Used grinding oil runs by gravity from a machine's sump to a filter basket in a separate tank. Positions are taken from the pipe's end stop in the sump's union: away from the machine, sideways (to the right, looking away from the machine), down.

- Union: level, pointing away from the machine, for 25.4 mm pipe, which enters it by 24 mm.
- Tank lid: its top is 97 mm down. The pipe passes upright through a 30 mm wide slot centred 565 mm away and 416 mm sideways.
- Basket: its rim is 244 mm down, and it slides out sideways under the pipe.
- Flow: up to 20 l/min of mineral oil. The sump may fill to 65 mm above the union's axis.
- Grit is carried along and must not collect.
- 40 a year.

A hose would sag and hold grit, so I bend one steel tube, 25.4 mm outside to suit the union, with a 1.5 mm wall.

It leaves level, turns about 45 degrees towards the tank, falls 12 mm on the way across and then turns down. Two bends are enough. Both have a centre-line radius of 76 mm, three times the diameter, which bends without wrinkles and lets grit pass. The second bend ends about 10 mm above the lid, so the pipe stands upright in the slot. It stops 130 mm down, which leaves 114 mm above the basket's rim.

At 20 l/min the oil runs at 0.85 m/s in the 22.4 mm bore. That takes 37 mm of head, out of 65 + 130 = 195 mm available. The rest is for friction and the bends, and cold oil is still to be tested. The tube is painted except where the union grips.

CAD program (FreeCAD, mm):

```python
"""Return pipe, in the machine's coordinates.

The end stop in the union is at (-560, -344, 597). Away from the machine is -Y, sideways is -X, down is -Z.
"""

import math

import FreeCAD as App
import Part
from FreeCAD import Vector

REAR_Y = (-330, 550)
TANK_Z = 497
DRAIN_X, DRAIN_Z, DRAIN_D, DRAIN_WALL, DRAIN_BEND = -560, 597, 25.4, 1.5, 76
DRAIN_END = (-976, -909)
LEFT = Vector(0, -1, 0)
RETURN_PATH = [
    Vector(DRAIN_X, REAR_Y[0] - 14, DRAIN_Z),
    Vector(DRAIN_X, REAR_Y[0] - 160, DRAIN_Z),
    Vector(*DRAIN_END, TANK_Z + 88),
    Vector(*DRAIN_END, TANK_Z - 30),
]


def fillet_polyline(points, radius):
    """Wire through the points, with an arc at each inner corner."""
    edges = []
    start = points[0]
    for before, corner, after in zip(points, points[1:], points[2:]):
        u = (before - corner).normalize()
        v = (after - corner).normalize()
        half = u.getAngle(v) / 2
        setback = radius / math.tan(half)
        arc_start = corner + u * setback
        arc_mid = corner + (u + v).normalize() * (radius / math.sin(half) - radius)
        arc_end = corner + v * setback
        edges.append(Part.LineSegment(start, arc_start).toShape())
        edges.append(Part.Arc(arc_start, arc_mid, arc_end).toShape())
        start = arc_end
    edges.append(Part.LineSegment(start, points[-1]).toShape())
    return Part.Wire(edges)


def sweep_circle(path, radius):
    """Solid round bar along the path."""
    profile = Part.Wire([Part.makeCircle(radius, RETURN_PATH[0], LEFT)])
    return path.makePipeShell([profile], True, False)


path = fillet_polyline(RETURN_PATH, DRAIN_BEND)
pipe = sweep_circle(path, DRAIN_D / 2).cut(sweep_circle(path, DRAIN_D / 2 - DRAIN_WALL))

result = pipe
Part.show(result)
```
